- Sounds the notes of a small music box, plucked by a pinned drum.
- Datum: the drum's axis, along y, at the middle of its tracks; x right, z up, in mm.
- Drum: 13 across, with pins 0.5 high that rise on the comb's side. It has 18 tracks, 0.9 apart, from y = 7.65 to -7.65. Pins should overlap the tips by 0.15, adjustable at assembly.
- Notes from y = 7.65 on, in semitones above A 440: 5, 7, 9, 12, 12, 14, 16, 17, 17, 19, 21, 21, 22, 24, 24, 26, 28, 29. Each within 20 cents.
- Seat: flat, at z = 0.7, with M3 threads at (-27.3, 4.2) and (-24.6, -4.4). Its front edge will follow the comb.
- Must last 10,000 tunes and contain no lead.
- 100,000 a year; our mill takes one saw.

Two octaves need a fourfold range of thickness over length squared. I split it: tines from 17.5 down to 13 mm long, ground from 0.22 to 0.49 mm thick. No tip needs a weight.

The material is O1 tool steel, 1.2 mm at the root, stamped, slit and then hardened. One sloping rebate underneath thins all the leaves at once, and grinding each to its measured pitch finishes them. Single 0.4 mm saw cuts leave inner tines 0.5 mm wide.

The tips are bevelled underneath to 0.2 mm and stand 0.35 mm off the drum, which gives the 0.15 mm overlap. A pin lifts a tine about 0.5 mm. That bends the top one to 1.5 x 207,000 x 0.485 x 0.5 / 13², about 450 MPa, so its life has to be tested.

The 3.4 mm holes let the comb shift 0.2 mm each way on its screws. The slits end on a slant, about 4 mm ahead of each screw's centre.

CAD program (CadQuery, mm):

```python
"""Comb. The root's underside lies on z = 0. Each tine is an even leaf with a bevelled tip."""

import cadquery as cq
from math import sqrt

DRUM_Z = 10.6
NOTES = [5, 7, 9, 12, 12, 14, 16, 17, 17, 19, 21, 21, 22, 24, 24, 26, 28, 29]
TINE_PITCH = 0.9
SLIT_W = 0.4  # the thinnest slitting saw
BASS_L, TREBLE_L = 17.5, 13
COMB_L, COMB_W, COMB_T = 24.3, 16, 1.2
COMB_CHAMFER, COMB_CORNER_R, COMB_HOLE_D = 1.8, 0.6, 3.4
REBATE_R, REBATE_BACK, BASS_T, TREBLE_T = 0.3, 0.15, 0.29, 0.52
TINE_TS = [0.216, 0.236, 0.257, 0.297, 0.287, 0.312, 0.339, 0.347, 0.335, 0.363, 0.394, 0.38, 0.388, 0.42, 0.403, 0.436, 0.47, 0.485]
TIP_BEVEL, TIP_T = 35, 0.2  # the pins reach 0.15 past the tips and lift them 0.5
COMB_SCREWS = [(-27.3, 4.2), (-24.6, -4.4)]
SEAT_Z, FEELER = 11.3, 0.35  # the tips are set this far off the shell, in the play of the comb's holes
SHELL_D = 13
TIP_X = -sqrt((SHELL_D / 2 + FEELER) ** 2 - (SEAT_Z + COMB_T - TIP_T - DRUM_Z) ** 2)


def tine_y(i):
    return ((len(NOTES) - 1) / 2 - i) * TINE_PITCH


def root_x(y):
    """The slanted line on which the tines leave the comb's root."""
    return TIP_X - (BASS_L + TREBLE_L) / 2 - (BASS_L - TREBLE_L) / 2 * y / tine_y(0)


def rebate_plane():
    """Across the comb's rebate, from the root's side of its floor at the bass; z runs to the treble."""
    bass, treble = (cq.Vector(root_x(y) - REBATE_BACK, y, COMB_T - t) for y, t in ((tine_y(0), BASS_T), (-tine_y(0), TREBLE_T)))
    return cq.Plane(origin=bass, xDir=cq.Vector(0, 0, 1).cross(treble - bass), normal=treble - bass)


def leaf_x(i):
    """Where a tine's ground leaf begins."""
    return root_x(tine_y(i)) - REBATE_BACK + REBATE_R


comb = (
    cq.Workplane("XY", origin=(TIP_X - COMB_L / 2, 0, 0))
    .box(COMB_L, COMB_W, COMB_T, centered=(True, True, False))
    .edges("|Z and <X and <Y")
    .chamfer(COMB_CHAMFER)
    .edges("|Z and (not >X)")
    .fillet(COMB_CORNER_R)
    .faces(">Z")
    .workplane(origin=(0, 0, 0))
    .pushPoints(COMB_SCREWS)
    .hole(COMB_HOLE_D)
)

rebate = (
    cq.Workplane(rebate_plane())
    .moveTo(0, -2 * COMB_T)
    .lineTo(0, -REBATE_R)
    .tangentArcPoint((REBATE_R, REBATE_R))
    .lineTo(COMB_L, 0)
    .lineTo(COMB_L, -2 * COMB_T)
    .close()
    .extrude(COMB_L, both=True)
)
comb = comb.cut(rebate)

for i, t in enumerate(TINE_TS):  # the wheel's run-out is left off
    leaf = cq.Workplane("XY", origin=(leaf_x(i), tine_y(i), 0)).box(
        BASS_L, TINE_PITCH, COMB_T - t, centered=(False, True, False)
    )
    comb = comb.cut(leaf)

bevel = (
    cq.Workplane("XY", origin=(TIP_X, 0, COMB_T - TIP_T))
    .transformed(rotate=(0, -TIP_BEVEL, 0))
    .rect(COMB_L, 2 * COMB_W)
    .extrude(-COMB_T)
)
comb = comb.cut(bevel)

slits = (
    cq.Workplane("XY")
    .pushPoints([(root_x(y) + COMB_L / 2, y) for y in (tine_y(i + 0.5) for i in range(len(NOTES) - 1))])
    .rect(COMB_L, SLIT_W)
    .extrude(COMB_T)
)
comb = comb.cut(slits)

result = comb
```
